The counter-mass of a vibrating screw rail has its spring block in front of a hopper and a 0.63 kg counterweight behind it, and a stiff bar must tie the two together through the hopper. Measured from the deck, the rail's middle plane and the foot of the block's front face, the block's flat side is 11 mm to the right and about 50 mm long, the counterweight's face is 201 mm back, and the hopper's two walls, near 82 and 184 mm, have openings from 9 to 25 mm right and 12 to 46 mm high. A buffer with a 10 mm M4 stud supports the bar at height 14, 17 mm right and 11 mm back, the magnet's core reaches over it at height 46 and the magnet's moving armature at height 45, and the counterweight, centred 5 mm to the left at height 82, pulls with up to 30 N at 120 Hz, 15 degrees from level; low-lying mass should be small, and 1,200 bars are needed yearly.

A straight piece of flat bar does this, sawn to 198 mm, with its rear end milled square as the counterweight's seat.

The section is 12 x 30 mm, standing upright. The counterweight's centre lies 53 mm above the bar's and 22 mm to its left, so the load bends it sideways and, with the longer lever, up and down; upright, it is (30 / 12)² = 6 times as stiff that way as lying flat. With I = 27,000 mm⁴ and 150 mm free, 29 N x 53 mm and 8 N upwards lift the end by 0.014 mm. Sideways, I is only 4,320 mm⁴, and 29 N x 22 mm move the end by 0.024 mm. Lying flat would still be worse: the end would lift by 0.09 mm. The section also leaves 2 mm all round in the hopper's openings, 2 mm under the magnet's core and 1 mm under its armature, which rises and falls by less than 0.1 mm each way.

Aluminium 6061 keeps it at 0.19 kg. Steel would put 0.55 kg low down.

Three countersunk 4.5 mm holes take the screws into the block, and two M4 threads in the rear end, 16 mm apart in height, hold the counterweight against tipping. The buffer's thread is 11.5 mm deep and has 4 mm of metal on either side.

CAD program (build123d, mm):

```python
"""Vibrator spine: x to the right from the rail's middle plane, y backward from 33 mm behind the foot of the block's front face, z up from the deck."""

import math
from build123d import *

CLEAR = {1.6: 1.8, 2: 2.4, 2.5: 2.9, 3: 3.4, 4: 4.5}  # clearance holes
PITCH, TAP_RUN_OUT = {1.6: 0.35, 2: 0.4, 2.5: 0.45, 3: 0.5, 4: 0.7, 5: 0.8}, 2  # ISO metric coarse; pitches of core hole under a blind thread
SUNK_D = {2.5: 5.6, 3: 6.72, 4: 8.96}  # countersinks for ISO 10642
SOLE_T = 4
BUFFER_H = 10
BUFFER_STUD = 10
MASS_LOW = SOLE_T + BUFFER_H
SPINE_X = (11, 23)
SPINE_Y = (-30, 168)
SPINE_Z = (MASS_LOW, MASS_LOW + 30)
SPINE_SCREWS = [(-12, 21), (-12, 33), (7, 26)]
WEIGHT_T = 12
WEIGHT_SCREWS = [(sum(SPINE_X) / 2, SPINE_Z[0] + z) for z in (7, 23)]
FRONT_BUFFERS, REAR_BUFFERS = ([(k * x, y) for k in (-1, 1)] for x, y in ((sum(SPINE_X) / 2, -22), (44, SPINE_Y[1] + WEIGHT_T / 2)))
X = Vector(1, 0, 0)
Y = Vector(0, 1, 0)
Z = Vector(0, 0, 1)
CUT = Mode.SUBTRACT
UP = (Align.CENTER, Align.CENTER, Align.MIN)


def facing(at, way, x_dir=None):
    """The place at a point whose z runs along way."""
    return Location(Plane(origin=at, x_dir=x_dir, z_dir=way))


def block(xs, ys, zs, mode=Mode.ADD):
    with Locations(tuple(sum(span) / 2 for span in (xs, ys, zs))):
        Box(*(abs(b - a) for a, b in (xs, ys, zs)), mode=mode)


def rods(points, way, d, length, mode=Mode.ADD):
    with Locations(*[facing(p, way) for p in points]):
        Cylinder(d / 2, length, align=UP, mode=mode)


def drill(points, way, d, depth):
    rods(points, way, d, depth, CUT)


def tapped(points, way, d, depth):
    """Blind threads, with the core hole under them."""
    drill(points, way, d, depth)
    blind(points, way, d - PITCH[d], depth + TAP_RUN_OUT * PITCH[d])


def blind(points, way, d, depth):
    """Drilled holes with the drill's point."""
    drill(points, way, d, depth)
    with Locations(*[facing(p, way) * Pos(0, 0, depth) for p in points]):
        Cone(d / 2, 0, rise(d / 2, 31), align=UP, mode=CUT)


def countersink(points, way, d):
    with Locations(*[facing(p, way) for p in points]):
        Cone(d / 2, 0.5, d / 2 - 0.5, align=UP, mode=CUT)


def rise(run, angle):
    return run * math.tan(math.radians(angle))


with BuildPart() as spine:
    block(SPINE_X, SPINE_Y, SPINE_Z)
    holes = [(SPINE_X[1], y, z) for y, z in SPINE_SCREWS]
    drill(holes, -X, CLEAR[4], SPINE_X[1] - SPINE_X[0])
    countersink(holes, -X, SUNK_D[4])
    tapped([(*FRONT_BUFFERS[1], MASS_LOW)], Z, 4, BUFFER_STUD + 1.5)
    tapped([(x, SPINE_Y[1], z) for x, z in WEIGHT_SCREWS], -Y, 4, 9.5)

result = spine.part
```
